Carry the electrics of a battery-powered field machine, high in its cabinet. Datum: x from the centre plane, y forward from the rear pair of screws, z from the top of the rails.

- Two frame rails run along the cabinet, inner faces 384 mm apart, each off by up to 2 mm. M6 threads in their tops at x ±212, y 0 and 70.
- A control box, 340 wide, 200 high and 88 deep with cover, stands upright on four 15 mm rubber mounts, M5, at x ±140, z −54 and −204. It faces the rear.
- The battery is lifted out behind it and needs everything up to y 29, within x ±155.
- Switchgear faces forward, on M4 screws: at z −52, x −122, −62, −42, 22, 62, 126; at z −119, x −104, −68, 34, 166.
- Cables cross from box to switchgear over the top.
- About 4 kg in all, with towing shocks.
- 20 a year, damp air.

Standing the electrics on edge leaves the battery's way free, so the tray is an upright wall with the box on one face and the switchgear on the other. The wall's rear face is at y 140. Box and mounts take 103 mm of that, which leaves about 8 mm to the battery's path.

Two cheeks fold back from the wall and turn outward at the top, so the tray hangs on the rails and drops in from above. It is 380 mm wide, 2 mm clear of each rail, and its screw slots allow 2 mm each way for rails that are off.

The wall stops 22 mm below the rail tops to let the cables cross. The cheeks' lower rear corners are cut off at a slant.

The box covers the wall's back, so nobody could hold a nut there. The switchgear therefore gets 6 mm holes for M4 rivet nuts, worked from the front.

With about 4 kg to carry, 2 mm S235 is enough once folded. It is laser cut, bent and zinc plated.

The part in CadQuery (millimetres):

```python
"""Electrics tray. An upright wall with the control box behind it and the switchgear before it. Its two cheeks hang from the top rails.
The brief's datum lies at y = 210, z = 867 here: the rear pair of screws and the top of the rails."""

import cadquery as cq

HALF = 235
SEAM = 867
SKIN, PANEL = 3, 2
RIVET_NUTS = {4: (6, 10.5), 5: (7, 11.5), 6: (9, 14)}  # body and length by thread
TUBE = 40
FRAME_X = HALF - SKIN - TUBE / 2
INNER = FRAME_X - TUBE / 2
SHIM = 2  # what is bolted between the frame's sides has this gap a side; shims or slots then take up the coats and what the welded frame is off
FITTED = INNER - SHIM
TRAY_Y, TRAY_Z, TRAY_LIP, TRAY_SCREW_Y = 350, (645, 845), (190, 300), (210, 280)  # the electrics stand on edge, ahead of the battery's way out
BOX_Z = 738
BOX_MOUNTS = (280, 150)
ISOLATOR_AT, CONTACTOR_AT, STRIKE_CONTACTOR_AT, FUSES_AT, LOGIC_FUSE_AT = (-92, 815), (-10, 815), (94, 815), (100, 748), (-86, 748)
DECK = TRAY_Y + PANEL
SIDES = (-1, 1)


def grid(x, y, centre=(0, 0)):
    return [(centre[0] + i * x, centre[1] + j * y) for i in SIDES for j in SIDES]


def nut_hole(d):
    """The hole for a rivet nut with the thread d."""
    return RIVET_NUTS[d][0]


GEAR_SCREWS = [(x + s * reach, z) for (x, z), reach in ((ISOLATOR_AT, 30), (CONTACTOR_AT, 32), (STRIKE_CONTACTOR_AT, 32), (FUSES_AT, 66), (LOGIC_FUSE_AT, 18)) for s in SIDES]
MOUNT_SCREWS = grid(BOX_MOUNTS[0] / 2, BOX_MOUNTS[1] / 2, (0, BOX_Z))

(low, high), (rear, front), top = TRAY_Z, TRAY_LIP, SEAM - PANEL


def block(half_width, face_y, radius):
    """An upright block from the rear of the cheeks to face_y, with its two front corners rounded."""
    return (
        cq.Workplane("XY", origin=(0, rear, low))
        .box(2 * half_width, face_y - rear, top - low, centered=(True, False, False))
        .edges("|Z and >Y")
        .fillet(radius)
    )


# wall and cheeks, folded with an inside radius of one thickness
tray = block(FITTED, DECK, 2 * PANEL).cut(block(FITTED - PANEL, TRAY_Y, PANEL))
for cut in [(front, top), (front, high), (DECK, high), (DECK, top)], [(rear, low), (TRAY_Y - 40, low), (rear, top - 50)]:
    tray = tray.cut(cq.Workplane("YZ").polyline(cut).close().extrude(FITTED, both=True))

# flanges folded outwards from the cheeks, over the rails
flange = (
    cq.Workplane("XZ", origin=(0, rear, 0))
    .moveTo(FITTED, high)
    .lineTo(FITTED, top)
    .tangentArcPoint((PANEL, PANEL))
    .lineTo(FRAME_X + 14, SEAM)
    .lineTo(FRAME_X + 14, SEAM + PANEL)
    .lineTo(FITTED + PANEL, SEAM + PANEL)
    .tangentArcPoint((-2 * PANEL, -2 * PANEL))
    .lineTo(FITTED - PANEL, high)
    .close()
    .extrude(rear - front)
)
tray = tray.union(flange).union(flange.mirror("YZ"))

slots = (
    cq.Workplane("XY", origin=(0, 0, SEAM))
    .pushPoints([(s * FRAME_X, y) for s in SIDES for y in TRAY_SCREW_Y])
    .slot2D(2 * SHIM + 6.6, 6.6)
    .extrude(PANEL)
)
mount_holes = cq.Workplane("XZ").pushPoints(MOUNT_SCREWS).circle(5.5 / 2).extrude(-DECK)
gear_holes = cq.Workplane("XZ").pushPoints(GEAR_SCREWS).circle(nut_hole(4) / 2).extrude(-DECK)

result = tray.cut(slots).cut(mount_holes).cut(gear_holes)
```
